In a floor robot, a vertical shaft carries the drive from a slip clutch down to a swivelling wheel unit. Heights are from the floor.

- Lower end: a PA6 gear with a 4.4 mm hub and a blind 1.95 mm bore, from 15.45 down to its floor at 11.7.
- Bearings: 2.2 mm bores from 15.6 to 27.05 and from 32.35 to 43.4, where the gearbox ends.
- Clutch: a hexagon socket, 3.3 across flats, from 30 to 32.2. Under it is a 2.1 mm round hole.
- Torque: 0.08 N m at most, when the clutch slips.
- The gear is pressed on from below with the gearbox already closed, so the shaft must be backed from above.
- The shaft may not fall through or lift out.
- Quantity: 200,000 a year.

The bearings fix a 2 mm shaft, and 0.08 N m gives 16 × 80 / (π × 2³) = 51 MPa in shear, which is easy for low-carbon steel wire. The one difficulty is the hexagon. Turned from bar, nearly the whole length would be cut away for a collar 2.2 mm high, so I head it from 2 mm wire.

The collar is 3.2 mm across flats and holds as much metal as 6.2 mm of wire. That is 3.1 diameters, too much to gather in one blow, so a cone is formed first and then closed to the hexagon. The collar sits on the step in the clutch and under the upper bearing with 0.15 mm of play, which keeps the shaft in place.

The length is 32 mm. The top then stands 0.3 mm out of the gearbox, where an anvil can reach it. Both ends have 0.2 mm chamfers to enter the bores, and the steel is nickel plated.

A smooth lower end could slip in the gear. The bore would grip it with about 20 MPa, so at a friction of 0.2 its 3.2 mm of contact would hold 0.2 × 20 × π × 2 × 3.2 × 1 = 80 N mm when new, no more than the clutch passes, and about half of that once the PA6 has relaxed. So after heading, a straight knurl is rolled from 0.3 to 3.3 mm above the lower end, 2.05 mm over the crests after plating: this bites into the 1.95 mm bore and still passes the clutch's 2.1 mm hole.

The knurl has 24 grooves, 0.08 mm deep. Its crests bite 0.05 mm into the bore, so their flanks alone carry the clutch's torque at 80 / (24 × 0.05 × 3 × 1) = 22 MPa, about half of what moist PA6 bears. Between the grooves' roots the shaft is 1.89 mm thick, which raises its shear to 60 MPa, still easy for the wire.

CAD program (CadQuery, mm):

```python
"""Upright shaft. Its lower end is at z = 0, which is 11.7 above the floor."""

import math

import cadquery as cq

SHAFT = 2
TYRE_D = 17
AXLE_Z = TYRE_D / 2
UPRIGHT_Z, UPRIGHT_L = AXLE_Z + 3.2, 32  # its top stands out of the gearbox, where an anvil backs it while the turret gear is pressed on
HEX, HEX_Z, HEX_TOP = 3.2, 30, 32.2  # the upright shaft's collar, which the clutch drives
KNURL_D, KNURL_Z, KNURL_L = 2.05, 0.3, 3  # over the crests, after plating; it bites into the turret gear and passes the clutch's 2.1 hole
GROOVES, GROOVE_DEPTH = 24, 0.08  # of the knurl


def wire_shaft(length):
    return cq.Workplane("XY").circle(SHAFT / 2).extrude(length).edges("%CIRCLE").chamfer(0.2)


collar = (
    cq.Workplane("XY")
    .workplane(offset=HEX_Z - UPRIGHT_Z)
    .polygon(6, HEX / math.cos(math.pi / 6))
    .extrude(HEX_TOP - HEX_Z)
)

# Straight knurl in the turret gear's bore
knurl = cq.Workplane("XY").workplane(offset=KNURL_Z).circle(KNURL_D / 2).extrude(KNURL_L)
grooves = (
    cq.Workplane("XY")
    .workplane(offset=KNURL_Z)
    .polarArray(KNURL_D / 2, 0, 360, GROOVES)
    .polygon(4, 2 * GROOVE_DEPTH)
    .extrude(KNURL_L)
)

result = wire_shaft(UPRIGHT_L).union(collar).union(knurl).cut(grooves)
```
